We need the part that closes the arm joints of a small quadcopter from below. Four arm roots, 5 mm thick, lie between it and the main plate above.

Datum: centre of the craft, x across, y along.
- M3 screws that set the arms' angles: (±16.5, ±27) and (±4, ±16.5). Play here brings the propeller tips together, so keep it small.
- M3 screws that carry the circuit boards: (±15.25, ±15.25).
- All twelve enter from below. Their heads are 5.7 mm across, and the craft stands on them.

At full thrust each arm lifts 16 N, 81 mm outside the main plate's edge. Along the arm, that edge is 20 mm from the inner screw, so the root presses down there with about 65 N.

Dry, dusty use. 3,000 a year.

The part only has to spread twelve screw heads over four roots, so a flat plate does it. It is routed from 2 mm carbon laminate. Carbon conducts, so the plate insulates nothing: bare wires and solder joints must stay clear of it. The 65 N at an inner screw bears on the 18 mm² under its head: 3.6 MPa.

The outline is 41 x 63 mm. At the outer arm screws it leaves 4 mm from the hole's centre to the side, so the 5.7 mm heads bear fully. Between the front and rear screws the sides are waisted, and the middle has a 12 mm hole, since no screw needs support there.

The eight holes that set the arms' angles are 3.1 mm, for 0.1 mm of play on an M3 screw. The four for the board screws locate nothing and are 3.2 mm. Every inner corner is rounded for the router's cutter.

The part in build123d (millimetres):

```python
"""Clamp plate. Clamps the arm roots from below"""

from build123d import *

CLAMP_T = 2
M3_HOLE = 3.2
M3_CLOSE_HOLE = 3.1  # the two screws that set an arm's angle
POST_X = 16.5
POST_Y = 27
BODY_HALF = 20.5
STACK_PITCH = 30.5  # 30.5 x 30.5 flight stack
CENTRE_HOLE_D = 12
ROOT_SCREW_X, ROOT_SCREW_Y = 4, 16.5  # far from the outer arm screw, so that play turns the arm less


def four(x, y):
    return [(x, -y), (-x, -y), (-x, y), (x, y)]


ARM_POSTS = four(POST_X, POST_Y)
ROOT_SCREWS = four(ROOT_SCREW_X, ROOT_SCREW_Y)
STACK_SCREWS = four(STACK_PITCH / 2, STACK_PITCH / 2)


def symmetric(half):
    """A whole outline from the corners (x, y, radius) of its +x half."""
    return half + [(-x, y, r) for x, y, r in reversed(half) if x]


def outline(corners):
    """A sketch through corners (x, y, radius)."""
    turning = sum(a[0] * b[1] - a[1] * b[0] for a, b in zip(corners, corners[1:] + corners[:1]))
    corners = corners if turning > 0 else corners[::-1]
    with BuildSketch(mode=Mode.PRIVATE) as sketch:
        with BuildLine():
            FilletPolyline(*[(x, y) for x, y, _ in corners], radius=[r for _, _, r in corners], close=True)
        make_face()
    return sketch.sketch


quarter = [(15, 0, 12), (BODY_HALF, 10, 5), (BODY_HALF, 31.5, 4), (11, 31.5, 5), (5, 27, 5)]
with BuildPart() as plate:
    extrude(outline(symmetric([(x, -y, r) for x, y, r in quarter[:0:-1]] + quarter)), CLAMP_T)
    with Locations(*ARM_POSTS, *ROOT_SCREWS):
        Hole(M3_CLOSE_HOLE / 2)
    with Locations(*STACK_SCREWS):
        Hole(M3_HOLE / 2)
    Hole(CENTRE_HOLE_D / 2)

result = plate.part
```
